Two crossed cutter jaws, each half of a 12 mm head, need a permanent pivot that a separate 4.95 mm cross screw can pass through. One jaw is fixed to the pivot: it has a 9 mm bore, countersunk to 10.4 mm at its outer face. The other turns on it through 14 degrees at every cut, and has an 11 mm bore with a recess 14 mm wide and 1.51 mm deep in its outer face. The jaws meet in the middle of the thickness. The pivot carries up to 2,800 N across that joint, in grease, for 3 million cuts between overhauls. Nothing may stand proud of either face, since the head slides into a close fork. The fitter has a small press. Make 2,000 a year.

One end has to wear well and the other has to be flared cold. C10C does both: I turn it, case-harden only the head and journal, grind it, and leave the spigot's end soft.

The journal is 10.97 mm, for 0.03 mm of play. About 4.1 mm of it bears, so the pressure is 2,800/(4.1 × 10.97) = 62 MPa. The spigot is 9.03 mm, a press fit. With the 5 mm bore it has 44 mm² at the joint, and the shear there is 63 MPa.

The step between journal and spigot seats on the fixed jaw. It sets the end float at 0.02 mm however hard the rivet is pressed.

At the far end the bore opens to 7 mm for 1.6 mm, which leaves a lip 1 mm thick. Only this lip is flared, so the flaring leaves the bore for the screw alone. The press fit does close that bore inside the fixed jaw, by about 0.02 mm, which leaves the 4.95 mm screw some 0.03 mm of play. Head and lip both end 0.1 mm below the jaws' faces.

The part in build123d (millimetres):

```python
"""Hollow rivet, drawn as set, with its lip flared. It is turned with a straight lip, 9.03 mm outside and 7 mm inside."""

from math import radians, tan
from build123d import *

DRILL_POINT = 140
LEAD_IN = 0.5
PIVOT_D = 5  # reamed
HEAD = 12  # thickness
JOURNAL, JOURNAL_PLAY = 11, 0.03  # bore of the back jaw
SPIGOT, SPIGOT_PRESS = 9, 0.03  # bore of the front jaw
END_FLOAT = 0.02  # of the back jaw, half in the lap joint and half under the rivet's head
LAP_PLAY = END_FLOAT / 4
RIVET_HEAD_D = 13.6
RIVET_HEAD_H = 1.4
RIVET_SUNK = 0.1  # both ends lie under the jaws' faces
JOURNAL_LEAD = 0.2
LIP_BORE, LIP_L = 7, 1.6  # only this thin lip is flared, so the flaring leaves the bore alone
FLARE_D = 10.4  # countersink in the front jaw


def spun(outline):
    """A half section of (radius, z) corners, to revolve about Z."""
    with BuildSketch(Plane.XZ) as section:
        Polygon(*outline, align=None)
    return section.sketch


def rivet_outline():
    """The rivet's outside, from its head to the spigot's root."""
    foot, journal = RIVET_SUNK - HEAD / 2, (JOURNAL - JOURNAL_PLAY) / 2
    return [(RIVET_HEAD_D / 2, foot), (RIVET_HEAD_D / 2, foot + RIVET_HEAD_H), (journal, foot + RIVET_HEAD_H),
            (journal, LAP_PLAY - JOURNAL_LEAD), (journal - JOURNAL_LEAD, LAP_PLAY), ((SPIGOT + SPIGOT_PRESS) / 2, LAP_PLAY)]


def rivet_bore():
    """The rivet's inside, from the lip's root to its head."""
    top, bore, lip = HEAD / 2 - RIVET_SUNK, PIVOT_D / 2, LIP_BORE / 2
    return [(lip, top - LIP_L), (bore, top - LIP_L - (lip - bore) / tan(radians(DRILL_POINT / 2))), (bore, LEAD_IN - top), (bore + LEAD_IN, -top)]


top, lip, spigot = HEAD / 2 - RIVET_SUNK, LIP_BORE / 2, (SPIGOT + SPIGOT_PRESS) / 2
flare = FLARE_D / 2 - RIVET_SUNK - spigot
with BuildPart() as rivet:
    revolve(spun([*rivet_outline(), (spigot, top - flare), (spigot + flare, top), (lip + flare, top), (lip, top - flare), *rivet_bore()]), Axis.Z)

result = rivet.part
```
